This part closes the underside of one rear arm of a toy drone and keeps its motor in place.

Datum: hinge axis x 0, y 0; flat underside of the closed arm z 0. The arm's open edge lies at z 0.9 from x 19.3 outward, and slopes up to z 5.9 at x 12.8 to clear the hinge. The beam is 12 mm wide about y -2, with 0.9 mm walls. Up to x 15.5 it is a neck 8 mm wide about y 0, and the hinge's knuckle is 9 mm in diameter. The pod at its end is 21.4 mm across, centred at (72, -2), and narrows toward the hinge to a square end, 18.4 mm wide, at x 61.8. The arm has 1.1 mm holes at (24, -2), where its boss ends at z 2.4, and at (60.1, -9.3) and (60.1, 5.3). A spare boss, 3.2 mm in diameter, comes down to z 0.9 at (80.7, -2).

A hot motor can, 8 mm in diameter, lies from x 43.5 to 59.5 with its axis at y -2, z 6.5. It must be pushed up into the arm by a silicone pad, 4 x 4 x 2.1 mm, squeezed by about a quarter. A gear turns above z 2 at (70, -2).

A clip-on blade guard will grip two tabs, 4.2 x 1.2 x 1.2 mm, below z 0 at (68.8, -11.1) and (68.8, 7.1). Yearly need: 200,000.

I make the cover an ABS moulding with a 0.9 mm floor that follows the arm's outline and its slope up to the hinge.

The can's lowest point is at z 2.5, so the pad has 1.6 mm between it and the floor. That squeezes 2.1 mm by 24%. From below, only the silicone touches the hot can; two ribs under it stop 0.1 mm short and catch it in a crash. Six slots below the motor let air in.

Two lips, 1.3 mm high from x 31 to 61, fit inside the beam's walls. They locate the cover and stiffen it where the pad pushes. A low lip, broken for the spare boss, does the same round the pod's outer end and stays under the gear.

Three 1.4 mm tapping screws hold it. The one near the hinge sits in a cup, because the arm's boss ends 1.5 mm above the arm's edge. The guard's tabs are moulded on below.

Alone, each outer screw's round ear would leave a three-cornered hole of about 0.45 x 0.7 mm between itself, the beam and the pod. The steel to form it would be too slight to last, so a 0.8 mm square of floor fills each corner.

The part in build123d (millimetres):

```python
"""Rear cover B. It is drawn with y reversed, and mirrored at the end. Only front covers, which share this program, have a leg."""

import math
from build123d import *

WALL = 0.9  # of the arm, and of this cover's floor and screw cup
DRAFT = 1
PLAY = 0.2  # between mouldings that move or slip together
SMALL_CLEAR = 1.6
SMALL_HEAD = 3.0
SMALL_BOSS = 3.2
FRONT_Z = 31
ARM_L = 70
ARM_W = 12
NECK_W, NECK_L, NECK_Z = 8, 15.5, 5
BEAM_Y = (ARM_W - NECK_W) / 2  # the beam is flush with one side of the neck
RAMP = (12.5, 19)
KNUCKLE_D = 9
POD_R = 10.7
POD_SHIFT = 2
POD_BACK = 8.2
POD_BACK_W = 18.4
LUG_X = 9.9
LUG_Y = 7.3
LUG_D = 3.6
ROOT_SCREW_X, LEG_SCREW_X = 24, 80.7
LEG_PLATE = 1.6
COVER_LIPS = (31, 61, 1.3)  # from, to, height: they locate the cover and stiffen it under the motor
VENT_X, VENT_PITCH, VENT_Y, VENT = 12.7, 5.4, 2.9, (2.8, 1.3)
LEG_D, FOOT_D, LEG_SHIFT = 10.6, 5.6, 3.6
CLIP, CLIP_AT = (4.2, 1.2, 1.2), (-1.2, 9.1)  # the tabs under a pod that take a propeller guard
MOTOR_D = 8
MOTOR_X, MOTOR_Z = 10.5, 6.5  # the can's face behind the rotor; its axis
SADDLES = (4.9, 10.3)  # behind the can's face
RIB = 1.1  # at the root of the low lip and of the ribs under the motor


def sin(degrees):
    return math.sin(math.radians(degrees))


def cos(degrees):
    return math.cos(math.radians(degrees))


def tan(degrees):
    return math.tan(math.radians(degrees))


def outline(corners):
    """A closed wire through corners (x, y) or (x, y, radius)."""
    spots = [Vector(c[0], c[1]) for c in corners]
    ends, edges = [], []
    for k, corner in enumerate(corners):
        at, radius = spots[k], corner[2] if len(corner) > 2 else 0
        back, on = (spots[k - 1] - at).normalized(), (spots[(k + 1) % len(spots)] - at).normalized()
        half = math.acos(max(-1, min(1, back.dot(on)))) / 2
        reach = radius / math.tan(half)
        ends.append((at + back * reach, at + (back + on).normalized() * (radius / math.sin(half) - radius) if radius else None,
                     at + on * reach))
    for k, (start, middle, end) in enumerate(ends):
        if (start - ends[k - 1][2]).length > 1e-6:
            edges.append(Edge.make_line(ends[k - 1][2], start))
        if middle is not None:
            edges.append(Edge.make_three_point_arc(start, middle, end))
    return Wire(edges)


def rect(x0, x1, y0, y1, radius=0):
    return [(x0, y0, radius), (x1, y0, radius), (x1, y1, radius), (x0, y1, radius)]


def pad(width, length, radius=0, x=0, y=0):
    return rect(x - width / 2, x + width / 2, y - length / 2, y + length / 2, radius)


def prism(shape, z0, z1, draft=DRAFT, inset=0):
    """An outline, true at z0 and moved in by inset, drawn to z1; it narrows on the way by its draft."""
    wire = shape if isinstance(shape, Wire) else outline(shape)
    if inset:
        wire = wire.offset_2d(-inset, kind=Kind.INTERSECTION)
    way = Vector(0, 0, z1 - z0)
    solid = Solid.extrude(Face(wire).translate((0, 0, z0)), way)
    if draft:
        sides = [f for f in solid.faces() if abs(f.normal_at().Z) < 0.5]
        solid = solid.draft(sides, Plane((0, 0, z0), z_dir=way.normalized()), draft)
    return solid


def peg(x, y, z0, z1, d, draft=DRAFT, tip=None):
    """A round boss or hole of diameter d at z0, drawn to z1."""
    tip = d - 2 * abs(z1 - z0) * tan(draft) if tip is None else tip
    at = Plane((x, y, z0), z_dir=(0, 0, z1 - z0))
    return Solid.make_cylinder(d / 2, abs(z1 - z0), at) if tip == d else Solid.make_cone(d / 2, tip / 2, abs(z1 - z0), at)


def along(profile, y0, y1, draft=0, inset=0):
    """A front profile (x, z), true at y0 and drawn to y1."""
    return Plane.XZ * prism(profile, -y0, -y1, draft, inset)


def rod(y, z, x0, x1, d):
    return Plane.YZ * peg(y, z, x0, x1, d, 0)


def box(x0, x1, y0, y1, z0, z1):
    return prism(rect(x0, x1, y0, y1), z0, z1, 0)


def pod_outline():
    """Round at the front, and running back to the beam on two tangents."""
    x, half = ARM_L + POD_SHIFT, POD_BACK_W / 2
    back = POD_BACK + POD_SHIFT
    angle = math.degrees(math.atan2(half, -back) - math.acos(POD_R / math.hypot(back, half)))
    touch = [(x + POD_R * cos(angle), BEAM_Y + s * POD_R * sin(angle)) for s in (1, -1)]
    straight = [touch[1], (x - back, BEAM_Y - half), (x - back, BEAM_Y + half), touch[0]]
    return Wire([Edge.make_three_point_arc(touch[0], (x + POD_R, BEAM_Y), touch[1]),
                 *(Edge.make_line(a, b) for a, b in zip(straight, straight[1:]))])


def beam_outline(start=0, fillet=1.5):
    side, inner, end = -NECK_W / 2, ARM_W - NECK_W / 2, ARM_L - POD_BACK + 3
    return [(start, side), (end, side), (end, inner), (NECK_L + 1.5, inner), (NECK_L, -side, fillet), (start, -side)]


def under_arm(lift=0, start=-8):
    """All below the arm's underside, which ramps up to the neck; or below a face lift above it."""
    slide = lift * tan(math.degrees(math.atan2(NECK_Z, RAMP[1] - RAMP[0])) / 2)
    return along([(start, -40), (start, NECK_Z + lift), (RAMP[0] + slide, NECK_Z + lift), (RAMP[1] + slide, lift), (110, lift), (110, -40)],
                 -50, 50)


def lugs():
    return [(ARM_L - LUG_X, BEAM_Y + s * LUG_Y) for s in (1, -1)]


def vents():
    return [(ARM_L - VENT_X - k * VENT_PITCH, BEAM_Y + s * VENT_Y) for k in range(3) for s in (1, -1)]


def leg(wall=0):
    return peg(ARM_L + LEG_SHIFT, BEAM_Y, WALL, wall - FRONT_Z, LEG_D - 2 * wall, tip=FOOT_D - 2 * wall)


hand = -1
front = False

face, lip = ARM_L - MOTOR_X, ARM_W / 2 - WALL - 0.15
with BuildPart() as cover:
    add(prism(beam_outline(KNUCKLE_D / 2 + PLAY), 0, NECK_Z + WALL) & under_arm(WALL))
    add(under_arm(), mode=Mode.SUBTRACT)
    add([prism(pod_outline(), 0, WALL, 0), *(peg(x, y, 0, WALL, LUG_D, 0) for x, y in lugs())])
    # Centred where beam and pod meet, these squares reach 0.8 out and fill the gap beside each ear
    add([prism(pad(1.6, 1.6, 0, ARM_L - POD_BACK, BEAM_Y + s * ARM_W / 2), 0, WALL, 0) for s in (1, -1)])
    add([prism(pad(*CLIP[:2], 0.3, ARM_L + CLIP_AT[0], BEAM_Y + s * CLIP_AT[1]), 0, -CLIP[2], 3) for s in (1, -1)])
    # Locating lips or the leg's plate, motor saddles, screw cup and vents
    spigot = prism(pod_outline(), WALL, LEG_PLATE, 3, WALL + 0.1) - peg(LEG_SCREW_X, BEAM_Y, WALL, 5, SMALL_BOSS + 2 * PLAY, -3)
    add(spigot if front else spigot.cut(prism(pod_outline(), WALL, LEG_PLATE, -3, WALL + 0.1 + RIB), box(0, ARM_L + 3, -20, 20, 0, 5)))
    add([prism(rect(*COVER_LIPS[:2], BEAM_Y + s * (lip - WALL), BEAM_Y + s * lip), WALL, WALL + COVER_LIPS[2], 0) for s in (1, -1)])
    add([prism(pad(RIB, MOTOR_D - 1, 0, face - x, BEAM_Y), WALL, MOTOR_Z - 2.2) - rod(BEAM_Y, MOTOR_Z, 0, face, MOTOR_D + PLAY)
         for x in SADDLES])
    add(peg(ROOT_SCREW_X, BEAM_Y, WALL, 2.4, SMALL_HEAD + 2 * WALL))
    add([peg(ROOT_SCREW_X, BEAM_Y, 0, 1.4, SMALL_HEAD),
         *(peg(x, y, 0, 2.4, SMALL_CLEAR, 0) for x, y in [(ROOT_SCREW_X, BEAM_Y), *lugs()])], mode=Mode.SUBTRACT)
    with BuildSketch():
        with Locations(*vents()):
            SlotOverall(*VENT)
    extrude(amount=WALL, mode=Mode.SUBTRACT)
    if front:
        add(leg())
        fillet(cover.edges().group_by(Axis.Z)[0], 0.6)
        add([leg(WALL), peg(ARM_L + LEG_SHIFT, BEAM_Y, WALL, LEG_PLATE, LEG_D - 2 * WALL, -3),
             peg(LEG_SCREW_X, BEAM_Y, 0, WALL, SMALL_CLEAR, 0)], mode=Mode.SUBTRACT)
    if hand < 0:
        mirror(about=Plane.XZ, mode=Mode.REPLACE)

result = cover.part
```
